The fixed body of an indoor slide for 30 kg, 283 mm between end plates, bears up to 405 N on one rail; 1,500 a year. From underside, motor end and centre plane: two 9 mm rails sit at height 31.5, ±30 across, with 14 M3 screws each at 20 mm pitch, under blocks 20 mm wide; a bearing block 49 mm wide sits at height 7.5, 38 to 59 mm along, with M4 screws (13 × 42 mm) from below, two 3 mm dowels midway; a nut 48 mm wide and 40 mm high travels at height 26. End plates use M5 screws at (±34.5, 11.5) and (±23.5, 6.5) with 3 mm dowels at (±38.5, 28), and at the far end (±35.5, 26) and (±33, 10); beds use M6 at 60 × 75 mm, M4 from above at 40 × 80 mm and 5 mm dowels 150 mm apart; sensors use DIN 562 M2 nuts outside.

Nearly everything runs the full length, so the base is a 6063-T6 extrusion, with only the underside, seats, ends and holes machined. The nut sets the trough: 50 mm wide leaves 1 mm each side, and a 5 mm floor leaves 1 mm beneath.

Ledges lift the rails. Their seats are milled 1 mm deep, which leaves a shoulder to align one rail; the other has 0.3 mm of side room so that it can be set parallel. Each ledge has a 9 × 5 mm hollow to save metal. Walls 2.5 mm thick rise to 38 mm, 1 mm outside the guide blocks.

The bearing block's seat is cut into the trough's bevelled corners, where there is 7.5 mm of metal for the screws from below. The underside is relieved 0.6 mm over its middle 29 mm, so it bears on its two sides and doesn't rock. The side slots are 4.3 mm high inside, too narrow for a 4 mm square nut to turn.

The model, in FreeCAD:

```python
"""Base. Origin on the underside, at the motor end."""

import math
import FreeCAD as App
import Part
from FreeCAD import Vector

PITCH = {2.5: 0.45, 3: 0.5, 4: 0.7, 5: 0.8, 6: 1.0}  # ISO metric coarse
CLEARANCE = {2.5: 2.9, 3: 3.4, 4: 4.5, 5: 5.5}
COUNTERBORE = {2.5: 5, 3: 6, 4: 8, 5: 10}
DRILL_POINT = 140
RUN_OUT = 3  # pitches drilled past a blind thread
REAM_RUN_OUT = 0.6  # drilled past a blind reamed hole
DIE_RADIUS = 0.4  # corners of the extrusions
SKIM = 0.5  # stock on extruded faces that are milled
DOWEL_D, DOWEL_L = 3, 8  # ISO 2338 m6, shut in between two blind holes and tight in the first, of H7
DOWEL_HOLE = DOWEL_L / 2 + 0.2
SLOT_SLACK = 1
DOWEL_LEAD_IN = 0.4
AXIS_Z = 26
BASE_L, BASE_W, BASE_H = 283, 87, 38
WALL, WALL_TIP, WALL_SLOPE = 2.5, 1.2, 2.5
BEVEL_W, BEVEL_H = 4, 5
FLOOR, TROUGH_W, TROUGH_BEVEL = 5, 50, 10
RELIEF_W, RELIEF_H = 30, 0.6  # the underside bears on its two sides only
SHELF_Z, RAIL_SEAT_Z = 32.5, 31.5
VOID_Y, VOID_Z, VOID_W, VOID_H, VOID_R = 32.5, 18.5, 9, 5, 2  # hollow in each ledge
SIDE_SLOT_Z = (11, 18)
SIDE_SLOT = (2.2, 1.3, 4.3, 1.8)  # opening, lip, room and its depth, for DIN 562 M2 square nuts
LINE_Z, LINE_PITCH, LINE_COUNT, LINE_R, LINE_DEPTH = 28.8, 1.4, 4, 0.4, 0.15
MOUNT_PITCH, MOUNT_COUNT, MOUNT_SPAN, MOUNT_THREAD = 75, 4, 60, 10  # M6, underneath
MOUNT_DOWEL_D, MOUNT_DOWEL_DEPTH, MOUNT_DOWEL_PITCH = 5, 6, 150  # hole and slot under the reference rail, for ISO 2338 dowels
MOUNT_SLOT_PLAY = 0.07
FLOOR_PITCH, FLOOR_SPAN, FLOOR_HEAD_Z = 80, 40, 3.5  # through the floor, for ISO 4762 M4 screws from above
BLOCK_SEAT_Z, BLOCK_SEAT_L, BLOCK_SEAT_W, BLOCK_SEAT_R = 7.5, 34, 49.6, 6
END_THREAD, RAIL_THREAD = 12, 6  # M5 for the plates, M3 for the rails
RAIL_SPAN = 60
RAIL_W = 9
RAIL_PITCH, RAIL_HOLES = 20, 14
SET_ROOM = 0.3  # the second rail and its blocks are set parallel within this
PLATE_SCREW_OUTER = (34.5, 11.5)
PLATE_SCREW_INNER = (23.5, 6.5)
PLATE_DOWEL = (38.5, 28)
END_SCREW_UPPER, END_SCREW_LOWER = (35.5, AXIS_Z), (33, 10)  # the upper pair is level with the two bumpers on the far end plate, which stop the nut
SHOULDER_X = 60
BLOCK_L = 21
BLOCK_SHOULDER = 4
FOOT_SCREW_SPAN = (13, 42)
FOOT_SINK = 4.2
COLLAR_L = 5
BLOCK_FACE_X = SHOULDER_X - COLLAR_L + BLOCK_SHOULDER - BLOCK_L
BLOCK_MID_X = BLOCK_FACE_X + BLOCK_L / 2


def both_sides(*points):
    """Points (y, z) of a section with their mirror images."""
    return [(side * y, z) for y, z in points for side in (-1, 1)]


def grid(xs, span):
    """Two rows of points (x, y), span apart."""
    return [(x, side * span / 2) for side in (-1, 1) for x in xs]


def row(middle, pitch, count):
    return [middle + (k - (count - 1) / 2) * pitch for k in range(count)]


PLATE_SCREWS = both_sides(PLATE_SCREW_OUTER, PLATE_SCREW_INNER)
PLATE_DOWELS = both_sides(PLATE_DOWEL)
END_SCREWS = both_sides(END_SCREW_UPPER, END_SCREW_LOWER)
RAIL_SCREWS = grid(row(BASE_L / 2, RAIL_PITCH, RAIL_HOLES), RAIL_SPAN)
MOUNT_HOLES = grid(row(BASE_L / 2, MOUNT_PITCH, MOUNT_COUNT), MOUNT_SPAN)
MOUNT_DOWELS = [(x, MOUNT_SPAN / 2) for x in row(BASE_L / 2, MOUNT_DOWEL_PITCH, 2)]
FLOOR_HOLES = grid(row(BASE_L / 2, FLOOR_PITCH, MOUNT_COUNT), FLOOR_SPAN)
FOOT_SCREWS = grid(row(BLOCK_L / 2, FOOT_SCREW_SPAN[0], 2), FOOT_SCREW_SPAN[1])
FOOT_DOWELS = grid([BLOCK_L / 2], FOOT_SCREW_SPAN[1])
# the ways that drilled faces look
UP, DOWN, TO_MOTOR, TO_END = Vector(0, 0, 1), Vector(0, 0, -1), Vector(-1, 0, 0), Vector(1, 0, 0)


def level(points, z, x0=0):
    """Places at points (x, y) on a level face."""
    return [Vector(x0 + x, y, z) for x, y in points]


def across(points, x):
    """Places at points (y, z) on a face across the travel."""
    return [Vector(x, y, z) for y, z in points]


def bore(place, way, d, depth):
    return Part.makeCylinder(d / 2, depth, place, way * -1)


def point_length(d):
    return d / 2 / math.tan(math.radians(DRILL_POINT / 2))


def drilled(place, way, d, depth):
    point = Part.makeCone(d / 2, 0, point_length(d), place - way * depth, way * -1)
    return bore(place, way, d, depth).fuse(point)


def tapped(places, way, size, thread):
    return [drilled(place, way, size - PITCH[size], thread + RUN_OUT * PITCH[size]).fuse(bore(place, way, size, thread))
            for place in places]


def reamed(places, way, d, depth):
    return [drilled(place, way, d, depth + REAM_RUN_OUT).fuse(
                Part.makeCone(d / 2 + DOWEL_LEAD_IN, d / 2, DOWEL_LEAD_IN, place, way * -1))
            for place in places]


def dowel_slot(place, d, depth, play):
    """Along X, upward from the place, without its lead-in."""
    r = (d + play) / 2
    c = (d + SLOT_SLACK) / 2 - r
    a, b = place + Vector(-c, -r, 0), place + Vector(c, -r, 0)
    e, f = place + Vector(c, r, 0), place + Vector(-c, r, 0)
    outline = Part.Wire([
        Part.LineSegment(a, b).toShape(),
        Part.Arc(b, place + Vector(c + r, 0, 0), e).toShape(),
        Part.LineSegment(e, f).toShape(),
        Part.Arc(f, place + Vector(-c - r, 0, 0), a).toShape(),
    ])
    return Part.Face(outline).extrude(Vector(0, 0, depth))


def counterbored(places, way, size, sink, through):
    return [bore(place, way, CLEARANCE[size], through).fuse(bore(place, way, COUNTERBORE[size], sink))
            for place in places]


def mirrored(half):
    """The closed outline of a section from its right half, which runs upward."""
    return half + [(-y, z) for y, z in reversed(half)]


def t_slot(face, z, slot):
    """The corners of a T-slot in a right-hand face, running upward."""
    opening, lip, room, depth = slot
    lower = [(face, -opening / 2), (face - lip, -opening / 2), (face - lip, -room / 2), (face - lip - depth, -room / 2)]
    return [(y, z + v) for y, v in lower] + [(y, z - v) for y, v in reversed(lower)]


def rounded(points, radius):
    """The face within a closed outline, with all its corners rounded."""
    arcs = []
    for k, corner in enumerate(points):
        back = (points[k - 1] - corner).normalize()
        ahead = (points[(k + 1) % len(points)] - corner).normalize()
        half_angle = back.getAngle(ahead) / 2
        inward = (back + ahead).normalize()
        reach = radius / math.tan(half_angle)
        middle = corner + inward * (radius / math.sin(half_angle) - radius)
        arcs.append((corner + back * reach, middle, corner + ahead * reach))
    edges = []
    for k, (start, middle, end) in enumerate(arcs):
        edges.append(Part.LineSegment(arcs[k - 1][2], start).toShape())
        edges.append(Part.Arc(start, middle, end).toShape())
    return Part.Face(Part.Wire(edges))


def extruded_base():
    """The base as extruded, with stock on its underside."""
    side = BASE_W / 2
    half = [(RELIEF_W / 2 - 1, RELIEF_H), (RELIEF_W / 2, -SKIM), (side - BEVEL_W - SKIM * BEVEL_W / BEVEL_H, -SKIM), (side, BEVEL_H),
            *t_slot(side, SIDE_SLOT_Z[0], SIDE_SLOT), *t_slot(side, SIDE_SLOT_Z[1], SIDE_SLOT),
            (side, BASE_H - WALL_SLOPE), (side - WALL + WALL_TIP, BASE_H), (side - WALL, BASE_H), (side - WALL, SHELF_Z),
            (TROUGH_W / 2, SHELF_Z), (TROUGH_W / 2, FLOOR + TROUGH_BEVEL), (TROUGH_W / 2 - TROUGH_BEVEL, FLOOR)]
    length = Vector(BASE_L, 0, 0)
    body = rounded(across(mirrored(half), 0), DIE_RADIUS).extrude(length)
    lines = both_sides(*[(side + LINE_R - LINE_DEPTH, LINE_Z + k * LINE_PITCH) for k in range(LINE_COUNT)])
    hollows = [Part.makeCylinder(LINE_R, BASE_L, place, Vector(1, 0, 0)) for place in across(lines, 0)]
    for y, z in both_sides((VOID_Y, VOID_Z)):
        corners = [(y - VOID_W / 2, z - VOID_H / 2), (y + VOID_W / 2, z - VOID_H / 2),
                   (y + VOID_W / 2, z + VOID_H / 2), (y - VOID_W / 2, z + VOID_H / 2)]
        hollows.append(rounded(across(corners, 0), VOID_R).extrude(length))
    return body.cut(hollows)


base = extruded_base()
base = base.cut(Part.makeBox(BASE_L, BASE_W, SKIM, Vector(0, -BASE_W / 2, -SKIM)))

# rail seats; the shoulder at +Y is the reference
seat_w = RAIL_SPAN + RAIL_W + SET_ROOM
base = base.cut(Part.makeBox(BASE_L, seat_w, SHELF_Z - RAIL_SEAT_Z, Vector(0, -SET_ROOM / 2 - seat_w / 2, RAIL_SEAT_Z)))

x1, x2 = BLOCK_MID_X - BLOCK_SEAT_L / 2, BLOCK_MID_X + BLOCK_SEAT_L / 2
y1, y2 = -BLOCK_SEAT_W / 2, BLOCK_SEAT_W / 2
block_seat = rounded(level([(x1, y1), (x2, y1), (x2, y2), (x1, y2)], BLOCK_SEAT_Z), BLOCK_SEAT_R)
base = base.cut(block_seat.extrude(Vector(0, 0, TROUGH_BEVEL)))

holes = tapped(level(RAIL_SCREWS, RAIL_SEAT_Z), UP, 3, RAIL_THREAD)
holes += counterbored(level(FOOT_SCREWS, 0, BLOCK_FACE_X), DOWN, 4, FOOT_SINK, BLOCK_SEAT_Z)
holes += reamed(level(FOOT_DOWELS, BLOCK_SEAT_Z, BLOCK_FACE_X), UP, DOWEL_D, DOWEL_HOLE)
holes += tapped(level(MOUNT_HOLES, 0), DOWN, 6, MOUNT_THREAD)
holes += counterbored(level(FLOOR_HOLES, FLOOR + TROUGH_BEVEL), UP, 4, FLOOR + TROUGH_BEVEL - FLOOR_HEAD_Z, FLOOR + TROUGH_BEVEL)
hole, slot = level(MOUNT_DOWELS, 0)
holes += reamed([hole], DOWN, MOUNT_DOWEL_D, MOUNT_DOWEL_DEPTH)
holes.append(dowel_slot(slot, MOUNT_DOWEL_D, MOUNT_DOWEL_DEPTH, MOUNT_SLOT_PLAY))
holes += tapped(across(PLATE_SCREWS, 0), TO_MOTOR, 5, END_THREAD)
holes += tapped(across(END_SCREWS, BASE_L), TO_END, 5, END_THREAD)
holes += reamed(across(PLATE_DOWELS, 0), TO_MOTOR, DOWEL_D, DOWEL_HOLE)
base = base.cut(holes)

# lead-in of the dowel slot
mouth = [e for e in base.Edges
         if e.BoundBox.ZMax < 0.01 and e.CenterOfMass.distanceToPoint(slot) < MOUNT_DOWEL_D]
base = base.makeChamfer(DOWEL_LEAD_IN, mouth)

result = base
Part.show(result)
```
